Below a powered knee, the shank of a leg orthosis is two parallel plates. One part has to keep them square to each other and hold the rod of a calf cuff. The datum is the shank's centre line, midway between the plates.

- Inner faces of the plates: 48 mm apart. Each has two M4 countersunk holes, 20 and 30.5 mm ahead of the centre line.
- Cuff rod: 12 mm, parallel to the knee axis, 53 mm ahead, with a flat on its front, 5 mm from its axis. With the cuff close to the block, it reaches from 20 mm on the outer side to 54 mm on the inner side, and passes ahead of the inner plate.
- The rod must slide for adjustment and lock by hand with an M5 knob screw.
- The calf pushes fore and aft with up to 250 N, 100 mm to the inner side of the datum and 24 mm below the rod.
- Nothing may stand behind the centre line, where the thigh closes in.
- Quantity: 60 a year.

Both jobs fit in one block, 20 mm along the shank, 48 mm between the plates and 50 mm deep, from 14 to 64 mm ahead of the centre line. That keeps the space behind free. It is milled from 6061 and anodised.

Two M4 threads in each end face, 10.5 mm apart, stop each plate from turning on the block, which a single screw could not do. They are 11 mm deep.

The rod's bore is reamed through the full width, so 44 mm of rod is supported with the cuff close to the block. The push gives 250 × 0.098 = 24.5 N m about the middle of that length. Beside the flat only 5.4 mm of the rod's width bears, so the edge pressure is up to about 15 MPa. Slid 20 mm inward, the rod keeps 24 mm of support and the pressure rises to about 55 MPa, still far below the 276 MPa at which 6061-T6 yields. The long bore mainly keeps the cuff from rocking.

The M5 thread enters from the front, 12 mm to the inner side, and its screw presses on the rod's flat. The 5 mm wall there gives six turns of thread. The front edges have a 5 mm radius.

The screw alone is too weak against turning. The push acts 24 mm below the rod and turns it with 250 × 0.024 = 6 N m. Tightened by hand, the screw presses with some 1000 N on a tip 4 mm wide, which with friction holds under 4 N m; beyond that the rod would rock on the tip and could work the screw loose. So the bore has a keyway along the rear, 4 mm wide and 1.8 mm deep, for a 4 × 4 × 20 mm key at the rod's outer end. The key carries 1000 N, at about 33 MPa, and is still wholly in the block when the rod is slid 20 mm inward. Beside the keyway 8 mm of the rod's width bears, more than beside the flat.

The rod's designer is asked for the key's seat: opposite the flat, 4 mm wide, 2.5 mm deep and 20 mm long from the outer end. The key is bonded into it, and eased to slide in the keyway without shake.

The model, in OpenSCAD:

```openscad
// Knee block.

$fn = 96;

PITCH = 0.7;  // of the M4 threads
FORK_W = 24;  // inner faces of the fork plates
ROD_B = 53;
ROD_D = 12;
KEYWAY_W = 4;  // for a 4 x 4 key in the rod, which keeps it from turning
KEYWAY_DEEP = 1.8;
BLOCK_FRONT = 64;
ROD_SCREW_D = 5;
ROD_SCREW_W = -12;
SPACER_B = [20, 30.5];
SPACER_SCREW_D = 4;
HALF_T = 10;
CORNER_R = 5;
eps = 0.01;

// A blind tapped hole down from z = 0. depth is the thread's.
module tapped_hole(d, pitch, depth) {
    r = d / 2;
    core = (d - pitch) / 2;
    floor_z = depth + 2 * pitch;
    rotate_extrude()
        polygon([
            [0, eps], [r, eps], [r, -depth], [core, -depth],
            [core, -floor_z], [0, -floor_z - 0.6 * core]
        ]);
}

// A through bore down from z = 0. sink: the mouth's diameter.
module reamed_hole(d, depth, sink) {
    r = d / 2;
    rotate_extrude()
        polygon([
            [0, eps], [sink / 2, eps], [sink / 2, 0], [r, r - sink / 2],
            [r, -depth - eps], [0, -depth - eps]
        ]);
}

// A block that stands forward (+y) from b0, with a bore for a cuff's rod and a thread for its thumb screw.
module rod_block(b0, half_t, half_w) {
    difference() {
        translate([0, 0, -half_w])
            linear_extrude(2 * half_w)
                hull() {
                    translate([-half_t, b0])
                        square([2 * half_t, 1]);
                    for (s = [-1, 1])
                        translate([s * (half_t - CORNER_R), BLOCK_FRONT - CORNER_R])
                            circle(CORNER_R);
                }

        translate([0, BLOCK_FRONT + eps, ROD_SCREW_W])
            rotate([90, 0, 0])
                cylinder(d = ROD_SCREW_D, h = BLOCK_FRONT - ROD_B - ROD_D / 2 + 1 + eps);

        translate([0, ROD_B, half_w])
            reamed_hole(ROD_D, 2 * half_w, ROD_D + 1);
    }
}

difference() {
    rod_block(SPACER_B[0] - 6, HALF_T, FORK_W);

    for (side = [0, 1], b = SPACER_B)
        mirror([0, 0, side])
            translate([0, b, FORK_W])
                tapped_hole(SPACER_SCREW_D, PITCH, 11);

    // keyway along the bore's rear
    translate([0, ROD_B - ROD_D / 2, 0])
        cube([KEYWAY_W, 2 * KEYWAY_DEEP, 2 * FORK_W + 2 * eps], center = true);
}
```
